Both ends of a hydraulic valve's spool bore need a closure that a fitter can take off with a spanner. That makes two per valve, 6,000 a year. Zero is the seat face on the valve body; outward is positive.

- Body: a flat seat 63 mm in diameter, thread M48 × 2 from −4.2 to −21, and a recess of 48.4 mm, 4.2 deep, for an O-ring 44.12 × 2.62.
- Centring spring: 34 mm outside, inner end at −33. It must be 40 mm long at rest, and pushes with 190 N, rising to 410 N.
- Spool: its 22 mm stem ends at −2 at rest, and must be stopped after moving 9 mm outward.
- Spring washer: it comes out as far as −24, and must stay clear of the closure there.

The chamber sees 207 bar of mineral oil. Outside there is rain, dust and hosing, and 40 mm of free length.

One floor can do two jobs here. Set at +7, it gives the spring its 40 mm (33 + 7) and stops the spool after 9 mm (2 + 7), so the spring never has to act as the stop.

I turn the cap from 54 mm (2 1/8 inch) hexagon bar in 11SMnPb30 and plate it with 8 µm of passivated zinc-nickel. The bar's own flats become the spanner head, and its corners, 62.4 mm across, fit the 63 mm seat. Blacking would not keep rust off in rain and hosing. The plating adds 0.032 mm to the thread's pitch diameter, within the 0.038 mm that a 6g thread leaves for it.

The bore is 36 mm, which leaves 1 mm round the spring. The threaded nose ends at −17, so the washer stays 7 mm clear at full stroke.

Under the head, a 44.12 mm neck carries the O-ring. The gap to the recess is 2.14 mm for a 2.62 mm cord, an 18% squeeze. This neck is also the thinnest section, 511 mm². On the 48.4 mm seal 207 bar pushes with 38 kN; even if the neck took it all, that would be 75 MPa, before tightening.

The model, in CadQuery:

```python
"""End cap."""

import math
import cadquery as cq

M48_D = 48  # 6g before the zinc-nickel, which adds 0.032 to the pitch diameter
M48_PITCH = 2
CAP_AF = 54
CAP_H = 22
CAP_IN = 17
CAP_BORE = 36
CAP_FLOOR = 7
CAP_SEAL_BORE = 44.12  # an O-ring and its recess
CAP_SEAL_DEPTH = 4.2

# From the tip: chamfer, thread, and the neck that carries the O-ring.
PLUG_SHANK = [
    (M48_D - 1.5 * M48_PITCH, -CAP_IN),
    (M48_D, 0.75 * M48_PITCH - CAP_IN),
    (M48_D, -CAP_SEAL_DEPTH),
    (CAP_SEAL_BORE, -CAP_SEAL_DEPTH),
    (CAP_SEAL_BORE, 0),
]
CAP_HEAD = [(CAP_AF - 0.4, 0), (CAP_AF + 9.6, 5), (CAP_AF + 9.6, CAP_H - 2.3), (CAP_AF - 0.4, CAP_H)]

profile = [(0, -CAP_IN), *PLUG_SHANK, *CAP_HEAD, (0, CAP_H)]  # (diameter, z)

hexagon_bar = (
    cq.Workplane("XY")
    .polygon(6, CAP_AF / math.cos(math.radians(30)))
    .extrude(CAP_H, both=True)
)

cap = (
    cq.Workplane("XZ")
    .polyline([(d / 2, z) for d, z in profile])
    .close()
    .revolve(360, (0, 0), (0, 1))
    .intersect(hexagon_bar)
)

bore = (
    cq.Workplane("XY", origin=(0, 0, -CAP_IN))
    .circle(CAP_BORE / 2)
    .extrude(CAP_FLOOR + CAP_IN)
)

result = cap.cut(bore)
```
